Trays roll down a sloping lane and stop against a plate at its low end. Two posts, one inside each side rail, hold that plate.

Heights are from the rails' top edge:
- Each rail is a 3 mm steel channel, 90 mm high, with 9 mm holes 25 and 65 mm down, 12.5 mm from its end. M8 x 20 screws come through them from outside.
- The stop plate, 100 mm high, stands on the rails' level and is welded across both posts.
- Two cross members of 25 mm square tube are welded between the posts, centred 20 and 80 mm down.
- A 12 kg tray arrives at 0.27 m/s; assume 450 N, shared by both posts, 50 mm up.

We need 96 a year.

Each post gets 225 N at 75 mm above its upper screw, 17 N m. Almost any section would carry that, so the thread and the welds choose it. The screws need a thread that a thin tube wall can't give, and the cross members are 25 mm wide. Solid 25 mm square bar suits both: the tubes meet it flush, and the stress at the upper hole is about 7 MPa.

The bar is sawn to 230 mm. It stands 100 mm above the rails, as high as the plate, and 130 mm below their top. Two M8 threads go right through it, 105 and 65 mm from the lower end. An M8 x 20 screw has 17 mm in them, two diameters. Tapping through also lets the chips out, but only before welding: the upper tube then closes the inner end of the upper thread, and the lower tube's top edge overlaps that of the lower thread by 1.5 mm. That edge is therefore left unwelded, as the tube's other three hold it, and both threads are plugged for coating. It is powder-coated with the welded stop.

The model, in OpenSCAD:

```openscad
// Stop post. It stands along z; z = 0 is its lower end, 130 below the rails' top edge, and the screws come in along y.

$fn = 96;

GUIDE_H = 100;
STOP_BAR = 25;
STOP_DROP = 130;
STOP_SCREWS = [25, 65];
SCREW_M = 8;
eps = 0.01;


// Through threads along y, plain at their major diameter.
module rail_screws() {
    for (drop = STOP_SCREWS)
        translate([0, -STOP_BAR / 2 - eps, STOP_DROP - drop])
            rotate([-90, 0, 0])
                cylinder(d = SCREW_M, h = STOP_BAR + 2 * eps);
}


difference() {
    translate([-STOP_BAR / 2, -STOP_BAR / 2, 0])
        cube([STOP_BAR, STOP_BAR, STOP_DROP + GUIDE_H]);
    rail_screws();
}
```
